- Houses a drone's video transmitter on one landing leg, in rain and spray (IP55). 100 a year.
- Datum: the leg's axis is z, with 0 at the skid; y points aft. The leg leans so that the box's aft end sits higher than its front (15 degrees), and its +x side higher than its -x side (22 degrees).
- Leg: 25 mm tube, with a 3.2 mm cross hole along y at z 77, and an 8 mm cable hole in its aft side at z 104.
- Transmitter: 12 x 40 x 28 mm, centred at (4, 54, 96), carried by a separate lid.
- Lid: closes the aft end at y 82, from z 62 to 114, with a spigot 4 mm deep. Its two 2.2 mm tapping screws are at x -9.8, z 109.6 and x 9.8, z 66.4.
- The transmitter must come out without taking the box off the leg.

The box has to grip a round leg and enclose a flat radio behind it. Printed in nylon powder, sleeve and housing are one piece with no seam between them to leak, and 100 a year would not repay a mould.

The sleeve is bored 25.5 mm, since a printed bore needs 0.25 mm of play a side on the tube, and is 29 mm outside. Behind it a wedge runs aft to the lid, with 2 mm side walls. One M3 bolt passes through sleeve and leg at z 77, and its nut sits inside the housing. This fixes both height and angle.

An 8 mm hole lines up with the leg's cable hole, so the cable never comes outside. But this hole also opens into the 0.25 mm gap round the tube, which, left open at the sleeve's ends, would let rain and spray into the housing. So when the box is fitted, a bead of neutral-cure silicone sealant goes round the tube at both ends of the sleeve, and under the bolt's head. The lid's screws bite into two 6 mm posts in opposite corners. Because the aft end and the +x side sit higher, water collects in the floor's front corner at -x. The 2 mm drain therefore lies in that corner, at x -11, y 16.2; in the middle of the front, at x 0, y 18, it would leave a puddle up to 5 mm deep. Three shallow dimples mark one side.

The model, in CadQuery:

```python
"""Video box."""

import cadquery as cq

SINTERED = 0.25  # play at each side of a sintered piece
LEG_D = 25
SLEEVE_D = 29
BOX = [(0, 54), (82, 62), (82, 114), (0, 138)]  # side of the radio box, (y, z)
BOX_CAP_SCREWS = [(-9.8, 109.6), (9.8, 66.4)]  # (x, z)
BOX_BOLT = 77
UP, DOWN, IN, AFT, FORE = (0, 0, 1), (0, 0, -1), (-1, 0, 0), (0, 1, 0), (0, -1, 0)


def rod(at, way, d, height):
    return cq.Workplane(cq.Plane(origin=at, normal=way)).circle(d / 2).extrude(height)


CABLE_HOLE = 104  # lets the cable out
BOX_REAR, BOX_ROOM = BOX[1][0], [(15, 59), (BOX[1][0], 64), (BOX[1][0], 112), (15, 131)]  # the room

box = (
    rod((0, 0, BOX[0][1]), UP, SLEEVE_D, BOX[-1][1] - BOX[0][1])
    .union(cq.Workplane("YZ").polyline(BOX).close().extrude(SLEEVE_D / 2 - 0.3, both=True))
    .cut(cq.Workplane("YZ").polyline(BOX_ROOM).close().extrude(SLEEVE_D / 2 - 2.3, both=True))
    .cut(rod((0, 0, 0), UP, LEG_D + 2 * SINTERED, 200))  # the gap round the leg is sealed at both ends when the box is fitted
    .cut(rod((0, -20, BOX_BOLT), AFT, 3.3, 40))
    .cut(rod((0, -SLEEVE_D / 2 + 0.4, BOX_BOLT), FORE, 9, 5))
    .cut(rod((-11, BOX_ROOM[0][0] + 1.2, BOX_ROOM[0][1] + 2), DOWN, 2, 10))  # drain, in the floor's lowest corner as the leg leans
    .cut(rod((0, 0, CABLE_HOLE), AFT, 8, 20))
)
for x, z in BOX_CAP_SCREWS:
    box = box.union(rod((x, BOX_REAR, z), FORE, 6, 8)).cut(rod((x, BOX_REAR, z), FORE, 1.8, 6.5))
for k in range(3):
    box = box.cut(rod((SLEEVE_D / 2, 58 + 5 * k, 74), IN, 1.6, 1.1))

result = box
```
